Where a servo's lead leaves the case, something has to guard the wires against the edge and keep a tug away from their solder joints. Please design it.

Datum: the case wall's outer face is x = 0, the lead leaves toward −x, and heights count from the lead's centreline. The wall is 1.3 mm thick. Its notch is 7.85 mm wide at the top and runs from −1.7 to +1.7 mm; the sides close in by 3 degrees each and the lower corners have a 1.2 mm radius. A second case part closes the notch with a flat edge at +1.7.

The lead is four wires side by side, each 1.5 mm across. They are threaded through before soldering. Inside the case there is room 11.4 mm wide, from −2.7 to +5.4 mm in height. Outside, 8 mm are free. Dry use at −20 to 60 °C, 50,000 a year.

Grip has to come from the case closing, so the piece must be soft: TPE, injection moulded in a two-part mould with a slide for the wire slot.

The slot is 5.9 x 1.3 mm for wires that measure 6.0 x 1.5 together, so it is snug from the start. The neck is 3.7 mm high in a 3.4 mm notch. The closing edge squeezes it by 0.3 mm onto the wires, and a pull goes into the wall instead of the solder.

A flange on each side, 1.1 mm thick, holds it in the wall, with a 1.4 mm groove for 1.3 mm of wall. The inner flange is the larger, 9.4 x 5 mm against 8.5 x 4.2, since a tug on the lead pulls that one against the wall.

Outside, a sleeve tapers from 7.9 x 3.6 to 7.4 x 3.1 mm and ends at x = −5.4, so the wires don't bend sharply at the case.

The model, in CadQuery:

```python
"""Grommet. Along x: the case's outer face is x = 0, and the lead leaves toward -x."""

import cadquery as cq

WALL = 1.3
GROMMET_L, GROMMET_TIP, GROMMET_ROOT, GROMMET_R = 5.4, (7.4, 3.1), (7.9, 3.6), 1.2
FLANGE, FLANGE_T = (8.5, 4.2), 1.1
GROOVE_PLAY = 0.05
INNER_FLANGE, NECK, WIRE_SLOT = (9.4, 5), (7.6, 3.7), (5.9, 1.3)  # the case squeezes the neck onto the wires, and so relieves their solder joints
GROOVE_L = WALL + 2 * GROOVE_PLAY


def rounded_rect(size):
    return cq.Sketch().rect(*size).vertices().fillet(GROMMET_R).reset()


grommet = (
    cq.Workplane("YZ", origin=(-GROMMET_L, 0, 0))
    .placeSketch(
        rounded_rect(GROMMET_TIP),
        rounded_rect(GROMMET_ROOT).moved(cq.Location(cq.Vector(0, 0, GROMMET_L - FLANGE_T))),
    )
    .loft(ruled=True)
)
for start, length, size in ((-FLANGE_T, FLANGE_T, FLANGE), (0, GROOVE_L, NECK), (GROOVE_L, FLANGE_T, INNER_FLANGE)):
    grommet = grommet.union(
        cq.Workplane("YZ", origin=(start, 0, 0)).placeSketch(rounded_rect(size)).extrude(length)
    )
grommet = grommet.cut(cq.Workplane("YZ").slot2D(*WIRE_SLOT).extrude(GROMMET_L, both=True))

result = grommet
```
